This plate closes the box at the back of a welding robot's base and carries everything that plugs in there. Coordinates are x from the robot's middle plane and z above the floor.

- Box rim: x ±143, z 4 to 148, corners R10; M5 screws pass at x −134, 0, 134 and z 13, 139.
- Power connector at (96, 76): body 34 × 81, screws 32 × 103 apart, M4.
- Encoder connector at (30, 88): body 34 × 61, screws 32 × 83 apart, M4.
- M16 grease union at (30, 28).
- Battery lid, 114 × 108, centred at (−65, 76), M4 screws at ±51 and ±48. What hangs behind it fills x −105 to −25, z 36 to 116, and must come out with it.

The connectors and the lid are fitted and removed from outside. Plugs are latched by hand levers. Dust and splashes must stay out. Yearly need: 1,500.

Since connectors and lid come off from outside, nuts behind the plate are no use, and the threads must be in the plate itself. That sets the thickness: 4 mm of S235 gives an M4 screw 4/0.7 = 5.7 turns. The outline and openings are laser-cut, then the twelve M4 threads are drilled and tapped in a jig. Threads are plugged while the plate is powder coated.

The plate follows the box rim, 286 × 144 mm with R10 corners, and has six 5.5 mm holes for the box screws. The connector openings are 35 × 82 and 35 × 62 mm, 0.5 mm over each body at either side, with 31 mm of plate between them. The union gets a 16.5 mm hole.

The battery opening is 92 × 86 mm. It clears the parts behind the lid by 6 mm at the sides and 3 mm above and below, and still leaves the lid an 11 mm sealing band all round.

CAD program (CadQuery, mm):

```python
"""Connector plate."""

import cadquery as cq


def corners(du, dv, at=(0, 0)):
    return [(at[0] + a * du, at[1] + b * dv) for a, b in ((1, 1), (-1, 1), (-1, -1), (1, -1))]


OUTLET_M = 16
BASE_REAR = 238
BOX_DEPTH = 45
BOX_RIM, BOX_R = (-143, 143, 4, 148), 10
UNION_AT = (30, 28)
PANEL_T, PANEL_Y = 4, BASE_REAR + BOX_DEPTH
BOX_SCREWS, BOX_SCREW_CLEARANCE = [(x, z) for x in (-134, 0, 134) for z in (13, 139)], 5.5
SOCKETS, SOCKET_PITCHES, SOCKET_WIDTH = [(96, 76), (30, 88)], (103, 83), 35  # the width of the cut-out
SOCKET_SCREWS = [p for at, pitch in zip(SOCKETS, SOCKET_PITCHES) for p in corners(16, pitch / 2, at)]
HATCH, HATCH_R, HATCH_LEDGE = (-122, -8, 22, 130), 16, 11
HATCH_SCREWS = corners(51, 48, (-65, 76))
TAP_M = 4


def front():
    """The outer face of the panel, with x along X, y along Z and the normal into the panel."""
    return cq.Workplane("XZ", origin=(0, PANEL_Y + PANEL_T, 0))


def slab(u0, u1, v0, v1, r):
    """A block as thick as the panel, with rounded corners."""
    return (
        front()
        .center((u0 + u1) / 2, (v0 + v1) / 2)
        .rect(u1 - u0, v1 - v0)
        .extrude(PANEL_T)
        .edges("|Y")
        .fillet(r)
    )


panel = slab(*BOX_RIM, BOX_R)

for (x, z), pitch in zip(SOCKETS, SOCKET_PITCHES):
    du, dv = SOCKET_WIDTH / 2, (pitch - 21) / 2
    panel = panel.cut(slab(x - du, x + du, z - dv, z + dv, 3))

u0, u1, v0, v1 = HATCH
panel = panel.cut(
    slab(u0 + HATCH_LEDGE, u1 - HATCH_LEDGE, v0 + HATCH_LEDGE, v1 - HATCH_LEDGE, HATCH_R - HATCH_LEDGE)
)

for d, spots in (
    (OUTLET_M + 0.5, [UNION_AT]),
    (BOX_SCREW_CLEARANCE, BOX_SCREWS),
    (TAP_M, SOCKET_SCREWS + HATCH_SCREWS),
):
    panel = panel.cut(front().pushPoints(spots).circle(d / 2).extrude(PANEL_T))

result = panel
```
